We need 20,000 heat sinks a year for a soft starter without a fan. Three thyristor modules each lose 65 W for 10 s per start, ten starts an hour, and almost nothing in between. Cabinet air is at 40 °C; a sensor trips the unit at 95 °C.

Datum: middle of the mounting face, X right, Y up, mm.

Modules, 20 x 93: centred on X 0 and ±50, Y 35, each with M5 screws at Y -5 and 75. M4 screws hold a transformer case at (±25, -70), the sensor at (40, -40) and an earth bar at (-40, -82).

Posts 15 thick carry the sink from behind, with 3.5 mm screws at (±25, ±82). Their height will follow your design.

Room: X ±63.5, Y ±88.5, 42.5 deep behind the face. Air rises from a grille below to one above. Keep it light: one person lifts the unit.

The starts are short, so the sink mainly has to store heat. One start brings 3 x 65 x 10 = 1950 J. The section is 124 x 7.5 + 10 x 1.95 x 28 = 1476 mm², and over 176 mm that makes 0.70 kg of aluminium, or about 630 J/K. Each start therefore warms it by about 3 K.

Ten starts an hour average 5.4 W. The fins have 20 x 0.028 x 0.176 = 0.099 m² of side; at an assumed 5 W/m²K that is some 11 K above the air, to be tested. No fan is needed.

The profile is constant along the air's path, so it is extruded in 6063 and sawn. The face is then milled flat for the modules, drilled and tapped in the same set-up.

The ten fins are spaced to suit the holes: every hole comes out between two fins, and at X ±25 a 20 mm pitch lets the posts in. The 7.5 mm plate gives the M5 screws 1.5 diameters of thread.

CAD program (FreeCAD, mm):

```python
"""Heat sink."""

import FreeCAD as App
import Part
from FreeCAD import Vector

PHASES = [-50, 0, 50]
SINK_W = 124
SINK_L = 176
SINK_T = 7.5
FINS, FIN_H, FIN_ROOT, FIN_TIP = [s * x for x in (5, 15, 35, 45, 55) for s in (-1, 1)], 28, 2.4, 1.5
MODULE_Y = 35
MODULE_HOLES = (-40, 40)
SINK_SCREWS = [(x, y) for x in (-25, 25) for y in (-82, 82)]
MODULE_SCREWS = [(x, MODULE_Y + y) for x in PHASES for y in MODULE_HOLES]
CT_SCREWS, SENSOR, EARTH = [(-25, -70), (25, -70)], (40, -40), (-40, -82)


def holes(places, d):
    return [Part.makeCylinder(d / 2, SINK_T, Vector(x, y, -SINK_T)) for x, y in places]


def sink_section():
    corners = [(SINK_W / 2, -SINK_T), (SINK_W / 2, 0), (-SINK_W / 2, 0), (-SINK_W / 2, -SINK_T)]
    for x in sorted(FINS):
        corners += [(x - FIN_ROOT / 2, -SINK_T), (x - FIN_TIP / 2, -SINK_T - FIN_H), (x + FIN_TIP / 2, -SINK_T - FIN_H), (x + FIN_ROOT / 2, -SINK_T)]
    return corners


def fin_edges(shape, z):
    """The lengthwise edges of the fins at height z."""
    centres = [(e, e.CenterOfMass) for e in shape.Edges]
    return [e for e, c in centres if abs(c.z - z) < 0.01 and abs(c.y) < 0.01 and abs(c.x) < SINK_W / 2 - 1]


points = [Vector(x, -SINK_L / 2, z) for x, z in sink_section()]
sink = Part.Face(Part.makePolygon(points + points[:1])).extrude(Vector(0, SINK_L, 0))
sink = sink.makeFillet(0.5, fin_edges(sink, -SINK_T - FIN_H))
sink = sink.makeFillet(1, fin_edges(sink, -SINK_T))

screws = holes(MODULE_SCREWS, 5)  # M5 threads, 80 apart for each module; the thermal paste is not drawn
screws += holes([*CT_SCREWS, SENSOR, EARTH], 4)
screws += holes(SINK_SCREWS, 4.2)

result = sink.cut(screws)
Part.show(result)
```
